Under a pocket drone, a thin cover closes the floor round the sensors and keeps a plastic sonar horn from dropping out. 20,000 a year.

Datum: centre of the case, on its underside, z up; mm.

- The case has a recess for it, 0.4 deep, 20.8 x 36, cut back by arcs of R16.9 about (±17, ±30.55), with R1.05 corners.
- The horn fills a 16.2 square with R6 corners at (0, -4.1), and a lobe 4.6 wide from there to y = -15. It must show through.
- The horn's ears, 19.2 x 11 about the same centre, have their undersides at z = 0.45 and must be covered.
- Round a lens at (0, 6.3) the horn has a disc 7.2 across, joined to it by a neck 6.2 wide, both with their lower face at z = 0.7. The cover should meet it flush; the floor above is open to R7.
- It carries the horn's weight, and a fingertip may push on it with 50 N.

A flat cover in a 0.4 mm recess is sheet work: 5052-H32 aluminium, 0.35 mm thick, blanked, embossed, pierced and anodised. Seated dry in the recess, it lies 0.05 mm behind the case's face. A thin film of glue between it and the case holds it there; nothing else keeps it and the horn from dropping out. The film lowers the cover by its own thickness, so it must stay under 0.05 mm, or the cover stands proud. This grade takes the embossing without cracking and stays stiff enough to handle.

The outline follows the recess with 0.1 mm of play, and the opening follows the horn with the same gap. Beside the horn a land 2.1 mm wide remains, which covers the ears.

Round the lens the disc lies higher than the cover. The sheet is therefore pressed up 0.6 mm in a shallow cone, from 13.6 mm across to a flat floor of 8.8 mm, which ends within 0.1 mm of the disc's face, glue included. The hole is pierced after embossing, so the press work cannot pull it out of shape. The cone has nothing behind it, so a 50 N push there is to be tested.

The part in CadQuery (millimetres):

```python
"""Sensor plate. Its lower face is z = 0, and lies 0.05 above the case's underside, less the film of glue."""

import math

import cadquery as cq

WIDTH = 67.4
LENGTH = 94.5
SIDE_X, END_Y = WIDTH / 2, LENGTH / 2
CORNER_R = 16.7
FAN_X, FAN_Y = SIDE_X - CORNER_R, END_Y - CORNER_R
POCKET_R = 1.05
FIT = 0.1
DECK = 3.1
PLATE_W = 20.8
PLATE_L = 36
PLATE_ARC_R = 16.9
PLATE_T = 0.35
SONAR_Y, FLOW_Y, BUTTON_Y = -4.1, 6.3, -12.9
DISH_SIDE = 16.2
DISH_R = 6
BUTTON_LOBE = (4.6, 2.1)
FLOW_LOBE_D = 7.2
FLOW_NECK = 6.2
CONE_D, CONE_FLOOR_D, CONE_DEPTH = 13.6, 8.8, 0.6


def plate_blank(play=0):
    """The plate, hollowed at its corners by the four fans."""
    r = PLATE_ARC_R + play
    side = math.acos((FAN_X - PLATE_W / 2 + play) / r)
    end = math.asin((FAN_Y - PLATE_L / 2 + play) / r)
    (x1, y1), (x2, y2), (x3, y3) = [
        (FAN_X - r * math.cos(a), FAN_Y - r * math.sin(a)) for a in (side, (side + end) / 2, end)
    ]
    return (
        cq.Workplane("XY")
        .moveTo(x1, -y1)
        .lineTo(x1, y1)
        .threePointArc((x2, y2), (x3, y3))
        .lineTo(-x3, y3)
        .threePointArc((-x2, y2), (-x1, y1))
        .lineTo(-x1, -y1)
        .threePointArc((-x2, -y2), (-x3, -y3))
        .lineTo(x3, -y3)
        .threePointArc((x2, -y2), (x1, -y1))
        .close()
        .extrude(PLATE_T)
        .edges("|Z")
        .fillet(POCKET_R - play)
    )


def dish(play=0):
    """The sonar dish with the lobe round the button."""
    lobe = (
        cq.Workplane("XY", origin=(0, BUTTON_Y - BUTTON_LOBE[1] - play + DISH_R / 2, 0))
        .rect(BUTTON_LOBE[0] + 2 * play, DISH_R)
        .extrude(DECK)
        .edges("|Z")
        .fillet(1.6 + play)
    )
    rim = SONAR_Y - DISH_SIDE / 2 - play
    return (
        cq.Workplane("XY", origin=(0, SONAR_Y, 0))
        .rect(DISH_SIDE + 2 * play, DISH_SIDE + 2 * play)
        .extrude(DECK)
        .edges("|Z")
        .fillet(DISH_R + play)
        .union(lobe)
        .edges(cq.selectors.BoxSelector((-DISH_R, rim - FIT, 0.1), (DISH_R, rim + FIT, DECK - 0.1)))
        .fillet(0.6 - play)
    )


def flow_lobe(play=0):
    neck = (
        cq.Workplane("XY", origin=(0, FLOW_Y - FLOW_LOBE_D / 2 + 0.8, 0))
        .rect(FLOW_NECK + 2 * play, FLOW_LOBE_D / 2)
        .extrude(DECK)
    )
    return (
        cq.Workplane("XY", origin=(0, FLOW_Y, 0))
        .circle(FLOW_LOBE_D / 2 + play)
        .extrude(DECK)
        .union(neck)
    )


def plate_cone(z):
    """The sunk ring round the flow camera, standing on height z."""
    cone = cq.Solid.makeCone(CONE_D / 2, CONE_FLOOR_D / 2, CONE_DEPTH, cq.Vector(0, FLOW_Y, z))
    return cq.Workplane(obj=cone)


plate_opening = dish(FIT).union(flow_lobe(FIT))

result = (
    plate_blank(FIT)
    .union(plate_cone(PLATE_T))
    .cut(plate_cone(0))
    .cut(plate_opening)
)
```
